The underside of a rover's body is an eight-sided ring of 20 mm wide rails, and it needs a translucent closing sheet. Measured from the centre, the ring's outer edge lies 341 mm fore and aft and 221 mm to each side; its long sides are 470 mm, its ends 230 mm and its corner sides 150 mm. M5 threads wait in the long sides at 60 and 190 mm fore and aft of the centre, 211 mm out, and in the middle of each end, 331 mm out. Stones strike the sheet from below as the rover creeps over them; the equipment inside rests on a separate deck, whose skirts end 2 mm above the sheet; two of them cross it, 170 mm fore and aft of the centre. One is needed a year, for dry outdoor use.

Stones decide the material. Acrylic would be translucent too, but it cracks under a knock, so the floor is 3 mm opal polycarbonate. It carries no equipment and can flex between the rails, though under the deck's two cross skirts only by 2 mm: there a harder knock is passed on to the deck.

The outline follows the ring's outer edge, which gives the sheet a 20 mm land all round. Ten 5.5 mm holes lie on the middle of that land, 10 mm from the edge. Their clearance on an M5 screw takes up small errors in the assembled frame. The four corner sides have no screws; the sheet only lies against them.

Polycarbonate browns and chars under a laser, so outline and holes are routed in one clamping.

The part in CadQuery (millimetres):

```python
"""Floor. Its underside is the face z = FLOOR_T."""

import math
import cadquery as cq

PROFILE = 20
SIDE_RAIL, END_RAIL, CORNER_FACE = 450, 210, 150  # the mitred rails along their middles
SIDE_HALF, END_HALF, CORNER_RUN = (SIDE_RAIL + PROFILE) / 2, (END_RAIL + PROFILE) / 2, CORNER_FACE * math.cos(math.radians(45))
FRAME_X, FRAME_Y = SIDE_HALF + CORNER_RUN, END_HALF + CORNER_RUN
M5_CLEAR = 5.5
FLOOR_T = 3
FLOOR_SIDE_SCREWS, FLOOR_END_SCREWS = (-190, -60, 60, 190), (0,)
FLOOR_OUTLINE = [(FRAME_X, -END_HALF), (FRAME_X, END_HALF), (SIDE_HALF, FRAME_Y), (-SIDE_HALF, FRAME_Y),
                 (-FRAME_X, END_HALF), (-FRAME_X, -END_HALF), (-SIDE_HALF, -FRAME_Y), (SIDE_HALF, -FRAME_Y)]
FLOOR_HOLES = [p for s in (-1, 1) for p in [(x, s * (FRAME_Y - PROFILE / 2)) for x in FLOOR_SIDE_SCREWS] + [(s * (FRAME_X - PROFILE / 2), y) for y in FLOOR_END_SCREWS]]

result = (
    cq.Workplane("XY")
    .polyline(FLOOR_OUTLINE)
    .close()
    .pushPoints(FLOOR_HOLES)
    .circle(M5_CLEAR / 2)
    .extrude(FLOOR_T)
)
```
